Design the link between shoulder and elbow of a four-axis arm. The axes are vertical and 300 mm apart.

Datum: shoulder axis, z 0 at the link's underside. The shoulder's output ring, 80 mm in diameter, comes from below and enters by 2 mm. The elbow's, 68 mm, comes from above and enters by 2 mm from z 50. Each has eight M6 threads on a 50 mm circle, a 4 mm pin hole on the same circle, midway between two threads (at y 25 on the shoulder's ring and y -25 on the elbow's), and a cable sleeve with a neck of 28 and a flange of 33 x 2. A 15 mm bundle of leads passes upward through both joints, with a clamp between them. Stop blocks are bolted on with two M8 each: underneath at x 65.5, y ±10.5, and on top at x 232, y ±17, where the block's foot is sunk 3 mm; it covers x 221 to 252 and y ±28, with corners of 5. Peak torque is 137 N m at the shoulder and 56 at the elbow. At full speed the shoulder's stop takes 91 J, on a pad at a radius of 69 mm that gives about 10 mm; the elbow's takes 37 J. Thirty a year.

The shoulder's screws go in from above and the elbow's from below. So I give the link a well from the top over the shoulder and a channel from below under the elbow. They overlap between x 86 and 118, and the leads pass through there.

The body is 430 x 120 x 50 mm. Sand casting in A356 forms both pockets without a die, which 30 a year would never repay. Draft is 1.2°, and the underside has 2.5 mm to be faced off.

Stress doesn't set the walls: 137 N m bend the two side walls at the overlap to about 2 MPa. A hit on the shoulder's stop is harder: 2 x 91 / 0.01 = 18 kN at 69 mm make 1,250 N m, or about 18 MPa. Even twice that, should the pad stiffen, stays well below the yield of A356. Under each joint 10 mm remain between recess and screw heads. Eight M6 at 7 kN hold 8 x 7,000 x 0.15 x 0.025 = 210 N m by friction, so under the drive's torque the pin only sets the angle. A full-speed hit on the shoulder's stop is more than they hold: the block stops the arm, but the motor's rotor is stopped through these screws. With its shaft and wave generator it has about 0.00024 kg m², which the 80:1 reducer makes 1.5 kg m². At 7 rad/s that is 37 of the 91 J, and so about 500 of the 1,250 N m. The ring then slips by up to 0.3 mm, until the screws bear in their holes, and the pin gives way. After such a hit the pin must be renewed, and the joint's zero and the reducer checked.

Each recess and its pin hole are cut in one set-up, so that both go in together. Both pockets get M3 threads for lids, and the clamp an M5.

CAD program (build123d, mm):

```python
"""First link."""

import math
from collections import namedtuple
from build123d import *

X, Y, Z = Vector(1, 0, 0), Vector(0, 1, 0), Vector(0, 0, 1)
BOTH = (-1, 1)
CLEAR = {3: 3.4, 4: 4.5, 5: 5.5, 6: 6.6, 8: 9, 10: 11, 16: 17.5}  # ISO 273 medium
PITCH = {3: 0.5, 4: 0.7, 5: 0.8, 6: 1, 8: 1.25, 10: 1.5, 12: 1.75, 16: 2}
PANEL_T = 2
LINK_1 = 300
J2_RANGE = 150
DRAFT = 1.2
CAST_STOCK = 2.5
Joint = namedtuple("Joint", "outer bolt_circle race cup stack ratio")
J1 = Joint(outer=107, bolt_circle=96, race=80, cup=63, stack=50, ratio=80)  # strain wave size 25, 400 W
J2 = Joint(outer=93, bolt_circle=82, race=68, cup=52, stack=30, ratio=50)  # strain wave size 20, 200 W
RECESS = 2
OUTPUT_T = 10
OUTPUT_CIRCLE = 50
OUTPUT_DOWEL_SEAT = 3.99
SLEEVE_NECK = 28
SLEEVE_FLANGE = 33
SLEEVE_FLANGE_T = 2
SLEEVE_PLAY = 0.5
LOOM_CLAMP_X = 190
Stop = namedtuple("Stop", "range dog_x dog_angle pad_r pad_z pad_t")
J2_STOP = Stop(J2_RANGE, dog_x=(48, 59), dog_angle=8, pad_r=(49, 60), pad_z=(11, 37), pad_t=15)
J1_DOG_BOLTS = [(65.5, s * 10.5) for s in BOTH]
J2_DOG_BOLTS = [(68, s * 17) for s in BOTH]
J2_DOG_END, J2_DOG_HALF, J2_DOG_FOOT = 79, 28, (-3, 7)
LINK_1_END, LINK_1_HALF, LINK_1_H, LINK_1_CORNER, LINK_1_EDGE = 65, 60, 50, 36, 11
WELL_X, WELL_HALF, CHANNEL_X, CHANNEL_HALF = (-40, 118), 36, (86, 340), 43
WEB, SPOT_FACE, SPOT_D = RECESS + OUTPUT_T, 1.5, 62
CHANNEL_TOP = LINK_1_H - WEB - SPOT_FACE
OUTPUTS = [(J1, 0, 0, Z), (J2, LINK_1, LINK_1_H, -Z)]  # where each reducer's output sits: its axis, the link's face, and the way in
TOP_LID_BOLTS = [(x, s * 41.5) for x in (-18, 100) for s in BOTH]
UNDER_LID_BOLTS = [(x, s * 49.5) for x in (112, 215, 318) for s in BOTH]
TOP_LID_X = (-48, 126)
TOP_LID_HALF = 46.5


def pegs(points, d, length, along=Z, mode=Mode.ADD):
    """A cylinder from each point."""
    with Locations(*[Plane(Vector(p), z_dir=along) for p in points]):
        Cylinder(d / 2, length, align=(Align.CENTER, Align.CENTER, Align.MIN), mode=mode)


def holes(points, d, depth, along=-Z):
    pegs(points, d, depth, along, Mode.SUBTRACT)


def blind_threads(points, m, depth, along=-Z):
    """Tapped holes, with the core drilled three pitches deeper."""
    holes(points, m, depth, along)
    holes(points, m - PITCH[m], depth + 3 * PITCH[m], along)


def level(points, z):
    return [(p[0], p[1], z) for p in points]


def circle_of(d, count, start=0, about=(0, 0)):
    turns = [math.radians(start + 360 * k / count) for k in range(count)]
    return [(about[0] + d / 2 * math.cos(a), about[1] + d / 2 * math.sin(a)) for a in turns]


def grown(limits, by):
    return limits[0] - by, limits[1] + by


def plate(xs, ys, r):
    """A rectangle with round corners, between two pairs of limits."""
    with BuildSketch(mode=Mode.PRIVATE) as sketch:
        with Locations((sum(xs) / 2, sum(ys) / 2)):
            RectangleRounded(abs(xs[1] - xs[0]), abs(ys[1] - ys[0]), r)
    return sketch.sketch


def prism(sketch, axis, limits, mode=Mode.ADD):
    """Extrudes a sketch drawn in (y, z), (x, z) or (x, y) between two limits along X, Y or Z."""
    low, high = sorted(limits)
    plane = {X: Plane.YZ.offset(low), Y: Plane.XZ.offset(-low), Z: Plane.XY.offset(low)}[axis]
    extrude(plane * sketch, high - low, dir=axis, mode=mode)


def facing_down(z):
    """A plane at height z that faces down, to extrude a pocket from the top: u is x, v is -y."""
    return Plane((0, 0, z), x_dir=X, z_dir=-Z)


def drafted(sketch, z0, z1, edge=0):
    """A casting's body or pocket that narrows from z0 to z1, with its far edge rounded."""
    with BuildPart(mode=Mode.PRIVATE) as body:
        extrude((Plane.XY.offset(z0) if z1 > z0 else facing_down(z0)) * sketch, abs(z1 - z0), taper=DRAFT)
        if edge:
            fillet(body.edges().group_by(Axis.Z)[-1 if z1 > z0 else 0], edge)
    return body.part


def faced(zs):
    for z, keep in zip(zs, (Keep.TOP, Keep.BOTTOM)):
        if z is not None:
            split(bisect_by=Plane.XY.offset(z), keep=keep)


def rearward(points, x=0):
    """Places of what is drawn along +x and stands behind the axis at x."""
    return [(x - u, -v) for u, v in points]


def first_link_channel():
    return drafted(plate(CHANNEL_X, (-CHANNEL_HALF, CHANNEL_HALF), 24), -CAST_STOCK, CHANNEL_TOP, 3)


def first_link_casting(stock=False):
    """A well over the shoulder and a channel under the elbow meet, so that the cables pass from one to the other."""
    with BuildPart() as link:
        add(drafted(plate((-LINK_1_END, LINK_1 + LINK_1_END), (-LINK_1_HALF, LINK_1_HALF), LINK_1_CORNER), -CAST_STOCK, LINK_1_H, LINK_1_EDGE))
        add(drafted(plate(WELL_X, (-WELL_HALF, WELL_HALF), 24), LINK_1_H, WEB + SPOT_FACE, 3), mode=Mode.SUBTRACT)
        add(first_link_channel(), mode=Mode.SUBTRACT)
        if not stock:
            faced((0, None))
    return link.part


def top_lid_outline(play=0):
    return plate(grown(TOP_LID_X, play), grown((-TOP_LID_HALF, TOP_LID_HALF), play), 26 + play)


def output_bolts(x=0):
    return circle_of(OUTPUT_CIRCLE, 8, 22.5, (x, 0))


def output_dowel(x=0, side=1):
    return [(x, side * OUTPUT_CIRCLE / 2)]


def elbow_dog_foot(play=0):
    return plate(grown((J2_STOP.dog_x[0], J2_DOG_END), play), grown((-J2_DOG_HALF, J2_DOG_HALF), play), 5 + play)


def elbow_dog_seat():
    return Location((LINK_1, 0), 180) * elbow_dog_foot(0.05)


with BuildPart() as link:
    add(first_link_casting())
    prism(top_lid_outline(0.3), Z, (LINK_1_H - PANEL_T, LINK_1_H), Mode.SUBTRACT)
    for joint, x, face, inward in OUTPUTS:
        holes([(x, 0, face)], joint.race + 0.04, RECESS, inward)
        holes([(x, 0, face + inward.Z * WEB)], SPOT_D, SPOT_FACE, inward)
        holes([(x, 0, face)], SLEEVE_FLANGE + SLEEVE_PLAY, RECESS + SLEEVE_FLANGE_T, inward)
        holes([(x, 0, face)], SLEEVE_NECK + SLEEVE_PLAY, WEB, inward)
        holes(level(output_bolts(x), face), CLEAR[6], WEB, inward)
        holes(level(output_dowel(x, inward.Z), face), OUTPUT_DOWEL_SEAT, WEB, inward)
    holes(level(J1_DOG_BOLTS, 0), 8, WEB + SPOT_FACE, Z)
    prism(elbow_dog_seat(), Z, (LINK_1_H + J2_DOG_FOOT[0], LINK_1_H), Mode.SUBTRACT)
    holes(level(rearward(J2_DOG_BOLTS, LINK_1), LINK_1_H), 8, WEB + SPOT_FACE)
    blind_threads([(LOOM_CLAMP_X, 0, CHANNEL_TOP)], 5, 8, Z)
    blind_threads(level(TOP_LID_BOLTS, LINK_1_H - PANEL_T), 3, 8)
    blind_threads(level(UNDER_LID_BOLTS, 0), 3, 8, Z)

result = link.part
```
